- Housing of the crank drive that feeds darts in a toy launcher; 50,000 a year.
- Datum: crank axis; z 0 at the underside of the lid, x rearward.
- Crank gear: 37.8 across, top at z -2.7, hub down to z -8.3, on a fixed 3 x 8 steel pin whose foot is at z -12.2.
- Worm gear: 13.4 across, on a 2 x 12 pin at (-22.5, -4.0), foot at z -12.6.
- Motor: 20 x 15 x 25, front face at x -35.5, axis at y 4.8, z -8, with the worm toward the crank.
- Pusher: yoke 39 x 8.6, moving 15 each way; a bar 10 wide leaves rearward.
- Switch: 8.6 x 4.8 x 3, facing the axis from 16.8 away at -35 degrees, centred at z -8; two 1.4 holes, 5.8 apart, 2.4 behind its face.
- Lid screws, 2.6: (-27.3, 12.6), (-27.3, -13.6), (23.7, 8.7).
- The head's floor slopes: under the motor's end cap it is at z -17.3 on the motor's axis, and at z -17.1 by the case's corner at (-62.3, 16.5).
- Crank torque: 0.25 N m peak.

Everything should drop in from above and be held by the lid, so the case is one open ABS tray, injection moulded with 1.6 mm walls.

Each room has its own floor. The motor's pocket is 15.5 mm deep and its floor 1.3 mm thick, which puts its underside at z -16.8. That is 0.5 mm above the head's floor on the motor's axis, and 0.3 mm above it at the corner (-62.3, 16.5). With a floor of 1.6 mm, like the others, the two would touch at that corner, with nothing left for moulding tolerance. The crank room is only 8.8 mm deep. One common depth would leave the crank and the switch without support.

The crank room, 39.8 x 39.4 mm, clears the yoke at both ends of its stroke. The pusher's bar runs in a channel with 0.1 mm a side and is guided there.

The crank gear's steel pin presses into a 2.97 mm hole, and a low boss round it carries the gear's hub. The worm gear's pin has a 2.04 mm seat in a boss that sets the gear's height. Two small pegs locate the switch in an angled pocket.

Notches in the walls take the motor's bush and end cap, and let out the pusher's bar and the switch's wires.

CAD program (CadQuery, mm):

```python
"""Feed case. Its origin is not the brief's: here the crank axis is at x = -86.7 and the lid's underside at z = -13."""

import math
import cadquery as cq

CASE_WALL = 1.6  # walls, and all floors but the motor's
MOTOR_FLOOR = 1.3  # thinner, to clear the head's sloping floor
DRAFT = 0.6
SHUT_OFF = 3
SCREW_SHORT = 8
PILOT = 2.1
BOSS = 5.4
MOTOR_D, MOTOR_FLATS, MOTOR_LENGTH = 20, 15, 25
FINE = 0.5
COARSE = 0.8
WORM_D = 5
FEED_WHEEL_TEETH, FEED_PINION, CRANK_TEETH = 25, 11, 46
PIN_SEAT = 2.04
PRESS = 0.03  # interference of the crank's 3 mm pin, and of the switch's pegs


def polar(radius, angle, centre=(0, 0)):
    return centre[0] + radius * math.cos(math.radians(angle)), centre[1] + radius * math.sin(math.radians(angle))


AXLE_D = 3
CRANK_X = -86.7
THROW = 15
FEED_WHEEL_WAY = 190
FEED_WHEEL_AT = polar(COARSE * (FEED_PINION + CRANK_TEETH) / 2, FEED_WHEEL_WAY, (CRANK_X, 0))
FEED_MOTOR = (FEED_WHEEL_AT[0] - 13, FEED_WHEEL_AT[1] + (FINE * FEED_WHEEL_TEETH + WORM_D) / 2, -21)
DECK, CRANK_TOP, CRANK_WIDTH = -13, -15.7, 3.5
YOKE_HALF = 19.5
YOKE_RIM = 4.3
BAR_HALF = 5
GUIDE_PLAY = 0.1
FEED_END = -40
FEED_SCREWS = [(-114, 12.6), (-114, -13.6), (-63, 8.7)]
CYCLE_SWITCH = (4.8, 8.6, 3)
CYCLE_PLUNGER = 2.4
CYCLE_HOLES, CYCLE_HOLE = [(2.4, -2.9), (2.4, 2.9)], 1.4
CYCLE_WAY = -35
CYCLE_Z = -21
LOBE_R = 15.5
LOBE_LIFT = 1.1
CYCLE_SWITCH_AT = (
    cq.Location((CRANK_X, 0, CYCLE_Z))
    * cq.Location((0, 0, 0), (0, 0, 1), CYCLE_WAY)
    * cq.Location((LOBE_R - LOBE_LIFT + CYCLE_PLUNGER, 0, 0))
)


def lean(height, draft=DRAFT):
    return abs(height) * math.tan(math.radians(draft))


def peg(at, d, z0, z1):
    """A short round without draft."""
    return cq.Workplane("XY", origin=(at[0], at[1], z0)).circle(d / 2).extrude(z1 - z0)


def post(at, d, tip, root, draft=DRAFT):
    """A drafted boss, or the hole that a core pin leaves."""
    return cq.Solid.makeCone(
        d / 2,
        d / 2 + lean(root - tip, draft),
        abs(root - tip),
        cq.Vector(at[0], at[1], tip),
        cq.Vector(0, 0, root - tip),
    )


def pilot(at, mouth, floor):
    """The hole for a thread-forming screw, at its size halfway along the grip."""
    return post(at, PILOT - 2 * lean(abs(floor - mouth) - SCREW_SHORT / 2), floor, mouth)


def block(x0, x1, y0, y1, tip, root, grow=0.0, draft=DRAFT):
    """A drafted extrusion of a rectangle, at its size at the tip."""
    margin = grow + lean(root - tip, draft)
    plane = cq.Plane(((x0 + x1) / 2, (y0 + y1) / 2, root), (1, 0, 0), (0, 0, tip - root))
    return (
        cq.Workplane(plane)
        .rect(x1 - x0 + 2 * margin, y1 - y0 + 2 * margin)
        .extrude(abs(root - tip), taper=draft)
    )


def motor_pocket(x0, y):
    return x0, x0 + MOTOR_LENGTH + 0.2, y - MOTOR_D / 2 - 0.1, y + MOTOR_D / 2 + 0.1


FEED_POCKET = motor_pocket(FEED_MOTOR[0] - MOTOR_LENGTH - 0.2, FEED_MOTOR[1])
CRANK_FLOOR = CRANK_TOP - CRANK_WIDTH - 2.6
CRANK_FOOT = CRANK_FLOOR + 0.5
YOKE_ROOM = (CRANK_X - THROW - YOKE_RIM - 0.6, CRANK_X + THROW + YOKE_RIM + 0.6, -YOKE_HALF - 0.2, YOKE_HALF + 0.2)
FEED_PIN_Z = -25.6
CRANK_PIN_Z = -25.2


def feed_rooms(grow=0.0):
    """Motor, worm, crank, the pusher's channel and the switch, each down to its own floor."""
    length, width, height = CYCLE_SWITCH
    worm = (FEED_MOTOR[0] + CASE_WALL, FEED_WHEEL_AT[0] + 7.2, FEED_WHEEL_AT[1] - 7.2, FEED_MOTOR[1] + 3.8)
    channel = (CRANK_X, FEED_END - CASE_WALL, -BAR_HALF - GUIDE_PLAY, BAR_HALF + GUIDE_PLAY)
    rooms = [
        (FEED_POCKET, FEED_MOTOR[2] - MOTOR_FLATS / 2 + max(grow - MOTOR_FLOOR, 0)),
        (worm, -24.8),
        (YOKE_ROOM, CRANK_FLOOR),
        (channel, CRANK_TOP + 0.1),
    ]
    switch = block(-0.2, length + 0.2, -width / 2 - 0.2, width / 2 + 0.2, -height / 2 - grow, CRANK_FLOOR - CYCLE_Z, grow)
    return [block(*room, floor - grow, DECK, grow) for room, floor in rooms] + [switch.val().moved(CYCLE_SWITCH_AT)]


def feed_notches():
    x, y, z = FEED_MOTOR
    return [
        block(x - 1, x + 3, y - 3.1, y + 3.1, z - 3.1, DECK),
        block(x - MOTOR_LENGTH - 4, x - MOTOR_LENGTH + 1, y - 7.6, y + 7.6, z - 5.3, DECK, draft=SHUT_OFF),
        block(FEED_END - 4, FEED_END + 2, -BAR_HALF - GUIDE_PLAY, BAR_HALF + GUIDE_PLAY, CRANK_TOP + 0.1, DECK),
        block(YOKE_ROOM[1] - 1, YOKE_ROOM[1] + 4, -18, -8, CRANK_FLOOR, DECK, draft=SHUT_OFF),
    ]


case, *others = feed_rooms(CASE_WALL)
for solid in others + [post(at, BOSS, DECK - 8, DECK) for at in FEED_SCREWS]:
    case = case.union(solid)
case = case.union(post((CRANK_X, 0), 6, CRANK_PIN_Z - 1, CRANK_FLOOR))

for room in feed_rooms() + feed_notches():
    case = case.cut(room)

case = case.union(peg(FEED_WHEEL_AT, 5, -24.8, FEED_MOTOR[2] - 1.45))
case = case.union(peg((CRANK_X, 0), 5.2, CRANK_FLOOR, CRANK_FOOT - 0.1))
for at in CYCLE_HOLES:
    case = case.union(peg(at, CYCLE_HOLE + PRESS, -CYCLE_SWITCH[2] / 2 - 0.5, 1).val().moved(CYCLE_SWITCH_AT))

case = case.cut(peg(FEED_WHEEL_AT, PIN_SEAT, FEED_PIN_Z, DECK))
case = case.cut(peg((CRANK_X, 0), AXLE_D - PRESS, CRANK_PIN_Z, DECK))
for at in FEED_SCREWS:
    case = case.cut(pilot(at, DECK, DECK - 8))

result = case
```
